Each driven wheel of a sorting robot has a motor driver board, which stands upright just ahead of the wheel and faces the robot's middle. This part holds it and keeps off dirt thrown by the tyre behind, a caster ahead and the gap under the skirt outside.

The board is 64 mm wide, 104 high and 1.6 thick. Its four M3 holes are 56 mm apart across and 72 up, the lower pair 9.5 mm above the base plate and 4 mm above the board's lower edge. The plate has two 5.5 mm holes, 20 mm apart along the robot, reached only from below. From their midpoint the tyre's nearest edge is 51 mm to the rear, and the skirt's inside is 34 mm outward. A screw of the caster's bridge stands 40.5 mm ahead of that midpoint and 4 mm inward; its head is 9.5 mm wide and ends 6.75 mm above the base plate. The board's pins need 5 mm free behind it. Two go into every robot, so 400 a year.

The board weighs little, so 1.5 mm 5052 aluminium will do, laser-cut and folded, with no coating. One sheet makes the back, two side wings and a foot.

The back stands between board and skirt. Four pressed standoffs, 8 mm long, hold the board clear of it and leave room for its pins. The wings fold inward to a depth of 24 mm, well past the board's face at 9.6 mm, and shield it from tyre and caster. They are 72 mm apart inside, which leaves 4 mm beside the board and about 13 mm to the tyre. They start 9.5 mm above the base plate, which clears the head of the caster bridge's screw by 2.75 mm but leaves the board's lowest 4 mm uncovered.

The back and wings end about 88 mm above the base plate, so the board's top 21 mm stands free.

The foot folds inward under the board, 40 mm wide. Its two 6.4 mm holes take clinch nuts, because the screws can be reached only from below, where nobody can hold a nut on top of the foot.

CAD program (CadQuery, mm):

```python
"""Driver bracket. Holds a driver board upright and facing inward; its wings keep off what tyre and caster throw. y is up, and z runs inward from the back's outer face; the origin is amid the board's four holes, 45.5 above the base plate."""

import math

import cadquery as cq

SKIN = 1.5
SKIN_BEND = 1.5
SKIRT_LOW = 25
BASE_T = 5
BASE_Z = SKIRT_LOW + SKIN
FLOOR = BASE_Z + BASE_T
CLINCH_HOLE = 6.4
STANDOFF_D = 4.2
DRIVER_AT = (211, -104, 77)
DRIVER_HOLES = [(x, y) for x in (-28, 28) for y in (-36, 36)]
MOUNT_W = 72
MOUNT_Y = (-36, 43)
MOUNT_WING = 21
MOUNT_FOOT = (40, 25)
MOUNT_SCREW = (10, 19)


def flange(width, length, r):
    """A flange folded up from an edge on the y axis, out towards +x; its far corners are rounded."""
    outer = SKIN + SKIN_BEND
    s = math.sqrt(0.5)
    return (
        cq.Workplane("XZ")
        .moveTo(0, 0)
        .threePointArc((outer * s, outer - outer * s), (outer, outer))
        .vLine(length)
        .hLine(-SKIN)
        .vLine(-length)
        .threePointArc((SKIN_BEND * s, outer - SKIN_BEND * s), (0, SKIN))
        .close()
        .extrude(width / 2, both=True)
        .faces(">Z")
        .edges("|X")
        .fillet(r)
    )


flat, root, (low, top) = MOUNT_W / 2 - SKIN_BEND, FLOOR + SKIN + SKIN_BEND - DRIVER_AT[2], MOUNT_Y

back = (
    cq.Workplane("XY")
    .center(0, (root + top) / 2)
    .rect(2 * flat, top - root)
    .extrude(SKIN)
    .faces(">Z")
    .workplane(origin=(0, 0, 0))
    .pushPoints(DRIVER_HOLES)
    .hole(STANDOFF_D)
)

wing = flange(top - low, MOUNT_WING, 4).translate((flat, (low + top) / 2, 0))

sole = (
    flange(MOUNT_FOOT[0], MOUNT_FOOT[1], 4)
    .rotate((0, 0, 0), (0, 0, 1), -90)
    .translate((0, root, 0))
)
screws = (
    cq.Workplane("XZ", origin=(0, root, 0))
    .pushPoints([(j * MOUNT_SCREW[0], MOUNT_SCREW[1]) for j in (-1, 1)])
    .circle(CLINCH_HOLE / 2)
    .extrude(SKIN + SKIN_BEND + 1)
)

result = back.union(wing).union(wing.mirror("YZ")).union(sole.cut(screws))
```
